A spraying drone of up to 30 kg stands on two runners; design one, for 12,000 a year. Two moulded tees bored for 20 mm join it to the legs. Measured from the runner's middle, they are centred at ±75.6 mm, are 50 mm long, and have 3 mm cross bolts, tilted 20° from level, at +56.6 and -94.6 mm. A rubber foot, stretched over each end, grips 58 mm of it and adds 8 mm beyond. The drone's centre of mass is at most 570 mm above the ground, and it must not tip forward or back on a 15° slope. A hard landing presses each foot up with 220 N, on stony and muddy ground.

The slope asks for feet at least 570 mm x tan 15° = 153 mm from the middle. A tube of 548 mm puts the middle of each foot at 249 mm, good for 23°, which leaves something for a landing with some drift.

The overhang then decides the section. From the leg's axis at 76 mm to the foot's middle is 173 mm, so the moment is up to 220 N x 0.173 m = 38 N m, and the tube between the tees may have to carry all of it. Drawn 6061-T6 tube, 20 mm outside with a 2.5 mm wall, has a modulus of 537 mm³ and sees 71 MPa, under a third of its yield.

Sawn stock needs no tool but a drill jig. The two 3.4 mm cross holes run within 20° of level, so they lie near the neutral axis when the ground pushes up, and the tees cover them. The ends stay plain for the feet, and paint protects the rest.

The model, in CadQuery:

```python
"""Skid, along y, its middle at the origin. The cross holes run along x, which is tilted 20° from level on the drone."""

import cadquery as cq
from math import radians, tan

SIDES = (1, -1)
CLEAR_M3 = 3.4
NODE_R = 262  # from the drone's centre to a corner of its frame; the legs' places follow from it
SIDE_R = NODE_R / 2
CROSS_Y = SIDE_R * tan(radians(30))
LEG = 20
SKID_L = 548
SKID_WALL = 2.5
SKID_BOLT = -19

SKID_HOLES = (
    cq.Workplane("YZ")
    .pushPoints([(side * CROSS_Y + SKID_BOLT, 0) for side in SIDES])
    .circle(CLEAR_M3 / 2)
    .extrude(LEG / 2 + 1, both=True)
)  # across, near the neutral axis

skid = (
    cq.Workplane("XZ")
    .circle(LEG / 2)
    .circle(LEG / 2 - SKID_WALL)
    .extrude(SKID_L / 2, both=True)
    .cut(SKID_HOLES)
)

result = skid
```
